Between a gearbox's side cover and its housing there is a nominal gap of 0.5 mm, and what fills it sets the end play of the output shaft's taper roller bearings to 0.05 to 0.08 mm at assembly. Measured from the shaft's axis, the cover is 96 mm square with 9 mm corners and is clamped by four M6 bolts on a 75 mm square; the housing's bore opens to 88.3 mm at the joint, where an O-ring must slide in unharmed. An 81 x 3 mm O-ring deeper in the bore keeps the oil in, and 4,000 sets are needed a year.

The end play is found only when the box is assembled, so the gap is filled by a pack of flat leaves in several thicknesses, 0.5 mm in all. Cold-rolled DC01 strip comes in even gauges, and one laser program cuts every leaf.

A full square frame supports the cover all round. Loose washers at the bolts would leave it free to bend between them. The outline is 95 mm square, so it stays inside the cover's edge. The 88.5 mm bore, when centred, stands 0.1 mm a side back from the housing's lead-in. The M6 bolts leave a leaf 0.3 mm of play, so its edge can stand 0.2 mm inside the lead-in's mouth. The O-ring doesn't meet that edge: the leaves go onto the cover's spigot before the ring, which then enters the housing ahead of them. The bore leaves 3.2 mm of steel at the middle of each side. The four 6.6 mm holes locate the leaves on the bolts. The leaves need no sealing of their own.

CAD program (CadQuery, mm):

```python
"""Cover shim. A pack of leaves, picked at assembly for 0.05 to 0.08 of end play and drawn as one"""

import cadquery as cq

COVER_R = 9
BOLT_PITCH = 75
BOLT_HOLE = 6.6
COVER_SHIM_T, COVER_SHIM_W, COVER_SHIM_BORE = 0.5, 95, 88.5


shim = (
    cq.Workplane("XY")
    .box(COVER_SHIM_W, COVER_SHIM_W, COVER_SHIM_T, centered=(True, True, False))
    .edges("|Z")
    .fillet(COVER_R)
    .faces(">Z")
    .workplane()
    .hole(COVER_SHIM_BORE)
    .rarray(BOLT_PITCH, BOLT_PITCH, 2, 2)
    .hole(BOLT_HOLE)
)

result = shim
```
